A robot's tool has an adapter disc at the flange and, further out, a plate with two grippers. This part holds them apart and square to each other. All patterns are centred on the tool's axis.

- Disc: recess Ø36.15, 3 deep; six M5 × 25 screws on Ø19, reaching 11 in; two 5 mm dowels on Ø27, 90° round from the first screw. They are pressed into this part; the disc has a hole for one and a slot for the other.
- Plate: 12 thick; four M6 × 25 screws on Ø52; two pressed-in 5 mm dowels on Ø54, 20° round from the first screw. Their distance may vary by 0.08.
- On the plate, facing the disc, stand a valve block and its fittings, 54 high together. The block begins 34 from the tool's axis. Their air tubes need 30 more to bend.
- Four M6 screws on Ø50, at 45°, hold the disc to the robot. A driver must reach them from the plate's side, with the tool assembled.
- The last axis twists the tool with up to 85 N m.
- Coolant, 1,500 a year.

A round post with a flange is turned from one slug of 6061-T6, then drilled, reamed and tapped at both ends. A tube with a welded flange would have to be machined again to stand square.

The length is 91 mm. With 3 mm sunk in the disc, 88 mm stay free, against the 84 that valves and tubes need. The post is 36 mm thick, and J6's 85 N m twists it with about 10 MPa.

The flange is 66 mm wide and 14 mm thick, tapped right through. Four 11 mm holes in it let the driver pass 1.5 mm beside the post, so the tool comes off in one piece.

At the flange, friction holds 4 × 10 × 0.12 × 26 = 125 N m. At the slim end six M5 at 7 kN hold only 48, so the two dowels take the other 37 N m, with 1.4 kN each. At the flange one dowel enters a round hole and the other a slot that points at it, which absorbs the scatter in their distance.

CAD program (FreeCAD, mm):

```python
"""Gripper column."""

import math
import FreeCAD as App
import Part
from FreeCAD import Vector

UP = Vector(0, 0, 1)
LEAD_IN = 0.5
SLIP = 0.05  # off the shaft of a pilot or a keyed seat
DOWEL_DEPTH, SLOT_PLAY = 9, (1, 0.02)  # a dowel that only clocks enters a slot, which is so much longer and wider
COLUMN_D, COLUMN_LENGTH, COLUMN_FLANGE = 36, 91, (66, 14)
PITCH = {5: 0.8, 6: 1}


def polar(radius, degrees):
    return radius * math.cos(math.radians(degrees)), radius * math.sin(math.radians(degrees))


def circle_of(z, diameter, count, first=0):
    """The points of a bolt circle."""
    return [Vector(*polar(diameter / 2, first + 360 * k / count), z) for k in range(count)]


def broken(cylinder, heights):
    """The cylinder with its round edges at these heights chamfered."""
    edges = [e for e in cylinder.Edges
             if isinstance(e.Curve, Part.Circle) and any(abs(e.CenterOfMass.z - z) < 1e-4 for z in heights)]
    return cylinder.makeChamfer(LEAD_IN, edges)


def tapped(at, size, depth):
    """A blind tapped hole that goes up from a point, with its core hole and drill point."""
    pitch = PITCH[size]
    core, drilled = round(size - pitch, 1) / 2, depth + 2 * pitch
    thread = Part.makeCylinder(size / 2, depth, at)
    drill = Part.makeCylinder(core, drilled - depth, at + UP * depth)
    point = Part.makeCone(core, 0, core * math.tan(math.radians(20)), at + UP * drilled)
    return thread.multiFuse([drill, point])


def dowel_slot(at, degrees, dowel=5, depth=DOWEL_DEPTH):
    """It points at the dowel or pilot that centres the piece."""
    length, width = (dowel + play for play in SLOT_PLAY)
    a, r = (length - width) / 2, width / 2
    wire = Part.Wire([
        Part.LineSegment(Vector(-a, -r, 0), Vector(a, -r, 0)).toShape(),
        Part.Arc(Vector(a, -r, 0), Vector(a + r, 0, 0), Vector(a, r, 0)).toShape(),
        Part.LineSegment(Vector(a, r, 0), Vector(-a, r, 0)).toShape(),
        Part.Arc(Vector(-a, r, 0), Vector(-a - r, 0, 0), Vector(-a, -r, 0)).toShape(),
    ])
    slot = Part.Face(wire).extrude(UP * depth)
    slot.Placement = App.Placement(at - UP * depth, App.Rotation(UP, degrees))
    return slot


# shaft and flange, with every open corner broken
flange_d, flange_t = COLUMN_FLANGE
shoulder = COLUMN_LENGTH - flange_t
shaft = broken(Part.makeCylinder((COLUMN_D - SLIP) / 2, shoulder), [0])
flange = broken(Part.makeCylinder(flange_d / 2, flange_t, Vector(0, 0, shoulder)), [shoulder, COLUMN_LENGTH])
column = shaft.fuse(flange).removeSplitter()

# top joint, at z = 0
cuts = [tapped(p, 5, 25 - 14 + 2 * PITCH[5]) for p in circle_of(0, 19, 6)]
cuts += [Part.makeCylinder(5 / 2, DOWEL_DEPTH, p) for p in circle_of(0, 27, 2, 90)]

# foot joint, at the flange; its screw holes are tapped through
cuts += [Part.makeCylinder(6 / 2, flange_t + 2 * PITCH[6], p, -UP) for p in circle_of(COLUMN_LENGTH, 52, 4)]
first, second = circle_of(COLUMN_LENGTH, 54, 2, 20)
cuts += [Part.makeCylinder(5 / 2, DOWEL_DEPTH, first, -UP), dowel_slot(second, 20)]

# the tool comes off the flange in one piece
cuts += [Part.makeCylinder(11 / 2, flange_t + 0.2, p, -UP) for p in circle_of(COLUMN_LENGTH, 50, 4, 45)]

result = column.cut(cuts)
Part.show(result)
```
